Fixed to the side of a sliding table, this block runs against a rubber-tipped adjusting bolt and ends the stroke, with a knock of up to 300 N along the travel. The table has a pocket 0.6 mm deep and 19.1 mm long, open above and below, with two M4 threads 8.5 mm apart about its middle. From the pocket's floor and the table's underside, the threads are 6.5 mm up, the bolt's axis is 8.6 mm out and 4 mm up, its rubber tip is 6.5 mm across, and the table's top face, which must stay the highest point, is at 11.5 mm. The table's side is upright to 9 mm up, and bevelled above that. The fixed body passes 1.5 mm below the underside; 3,000 a year.

Screws alone would creep under repeated knocks, so the pocket's end has to take them. The block is 19 mm long and fills the pocket to within 0.1 mm. The shoulder offers about 0.6 × 9 mm, so 300 N presses it with some 55 MPa, which 6061-T6 stands.

The knock lands about 8.3 mm outside the shoulder and tries to lift the block's front end. Pivoting on the rear edge, the front screw takes about 160 N, little for an M4.

The block stands 12.6 mm out from the pocket's floor, so the whole rubber tip meets it. It is level with the table's underside and 11 mm high, 0.5 mm below the top face. The screw heads are sunk 4.6 mm deep.

With no curves, it is milled from flat bar and anodised, and it is the same from front and back. Upside down it would screw on too, but stand 1.5 mm above the table's top face, so it must go on with its holes nearer the top.

The part in FreeCAD (millimetres):

```python
"""Stop block.

x runs out from the table's middle, y along the travel from the block's middle, z up from the fixed body's base.
The pocket's floor is at x = 18.4 and the table's underside at z = 18.5.
"""

import FreeCAD as App
import Part
from FreeCAD import Vector

CLEAR = {2: 2.2, 3: 3.4, 4: 4.5}
CBORE = {3: 6, 4: 7.4}
LEG_Z = 18.5
PAD_L = 19
PAD_X = 18.4
PAD_PITCH = 8.5
PAD_Z = 25
ADJ_TOP = 29.5
STOP_X, STOP_Z0, STOP_SINK = 31, LEG_Z, 4.6
RIGHT = Vector(1, 0, 0)
SIDES = (-1, 1)


def bore(d, depth, place, normal):
    """A hole's tool, going in from a place on a face with this outward normal."""
    return Part.makeCylinder(d / 2, depth, place, -normal)


def pad_holes(y):
    return [y + s * PAD_PITCH / 2 for s in SIDES]


block = Part.makeBox(STOP_X - PAD_X, PAD_L, ADJ_TOP - STOP_Z0, Vector(PAD_X, -PAD_L / 2, STOP_Z0))
for y in pad_holes(0):
    place = Vector(STOP_X, y, PAD_Z)
    block = block.cut(bore(CBORE[4], STOP_SINK, place, RIGHT))
    block = block.cut(bore(CLEAR[4], STOP_X - PAD_X, place, RIGHT))

result = block.removeSplitter()
Part.show(result)
```
